- Connects a hand lever above a tank lid to the catch below it, and turns through 90 degrees.
- Datum: the top of the lid's flanged bush. The bush has a 14 mm bore and reaches 12 mm down.
- Above: a separate stem with a 14 mm bore fills the first 27 mm. The lever sits on it, with a 14 mm bore 9.5 deep. A 5 mm pin crosses the lever at 32 mm.
- Below: a 5 mm stop pin at 22.75 mm and an 8 mm catch pin at 46.35 mm, both parallel to the lever. These pins are fitted before the spindle enters the bush from below.
- The lower end turns in a 16 mm hole, open down to 64 mm.
- Loads: 1,950 N of pull between catch pin and lever pin, and 56 N x 0.1 m = 5.6 N m of twist.
- Solvent vapour; 400 a year.

The spindle enters the bush from below with its lower pins already in, so it can't have a shoulder above the bush. It is one straight shaft, 90.35 mm long, and the separate stem acts as the collar.

That suits 14 mm bright bar of 304, which stands the vapour uncoated. Only the ends are turned. The running surface is ground to 13.94 mm, 0.06 under the bush. Both ends taper to 13 mm so that they enter the bores easily.

Three cross holes take the pins. They are 0.03 mm under size, so the pins press in and need no clips. The lever pin's hole is at right angles to the other two.

The weakest section is at the catch pin, where a 7.97 mm hole leaves 48 mm². The pull there is 1,950 / 48 = 41 MPa, against a yield of about 200. The shaft runs 4 mm past that hole, so the pin has metal to bear on.

The part in build123d (millimetres):

```python
"""Spindle. The top of the bush, from which the brief measures, is at z = Z_COLLAR = 32.35; z points up and the lever lies along x."""

from build123d import *

TIGHT = 0.03  # holes for pressed pins and bushes are reamed so much under size
LID_T = 19.05
LID_GAP = 3
FLANGE_T = 9.3
Z_LID = FLANGE_T + LID_GAP
SPINDLE_D = 14
COLLAR_H = 10
STEM_H = 17
SPIGOT_H = 9
Z_COLLAR = Z_LID + LID_T + 1
Z_LEVER = Z_COLLAR + COLLAR_H + STEM_H
LEVER_PIN_Z = 5
PIN_D = 5
KEEPER = (68, 50, 10)
CATCH_D = 8
Z_TAIL = -22
DOWN = (Align.CENTER, Align.CENTER, Align.MAX)
CUT = Mode.SUBTRACT
PX = (1, 0, 0)
PY = (0, 1, 0)
PZ = (0, 0, 1)


def at(x, y, z, way=PZ):
    return Plane((x, y, z), z_dir=way).location


def on(bases, *places):
    return [base * place for base in bases for place in places]


CATCH_PIN, STOP_ARM, LEVER_PIN = at(0, 0, -KEEPER[2] - CATCH_D / 2, PX), at(0, 0, Z_LID - PIN_D / 2 - 0.2, PX), at(0, 1, Z_LEVER + LEVER_PIN_Z, PY)


def holes(d, places, depth=30, top=0):
    with Locations(*on(places, Pos(0, 0, top))):
        Cylinder(d / 2, depth, align=DOWN, mode=CUT)


def turned(*profile):
    """A round piece from its outline, as diameter and z."""
    with BuildPart() as piece:
        with BuildSketch(Plane.XZ):
            Polygon(*[(d / 2, z) for d, z in profile], align=None)
        revolve(axis=Axis.Z)
    return piece.part


SPINDLE_OUTLINE = [(0, Z_LEVER + SPIGOT_H), (SPINDLE_D - 1, Z_LEVER + SPIGOT_H), (SPINDLE_D - 0.06, Z_LEVER + SPIGOT_H - 0.5), (SPINDLE_D - 0.06, Z_TAIL + 0.5), (SPINDLE_D - 1, Z_TAIL), (0, Z_TAIL)]

with BuildPart() as spindle:
    add(turned(*SPINDLE_OUTLINE))
    holes(CATCH_D - TIGHT, [CATCH_PIN], top=15)
    holes(PIN_D - TIGHT, [STOP_ARM, LEVER_PIN], top=15)

result = spindle.part
```
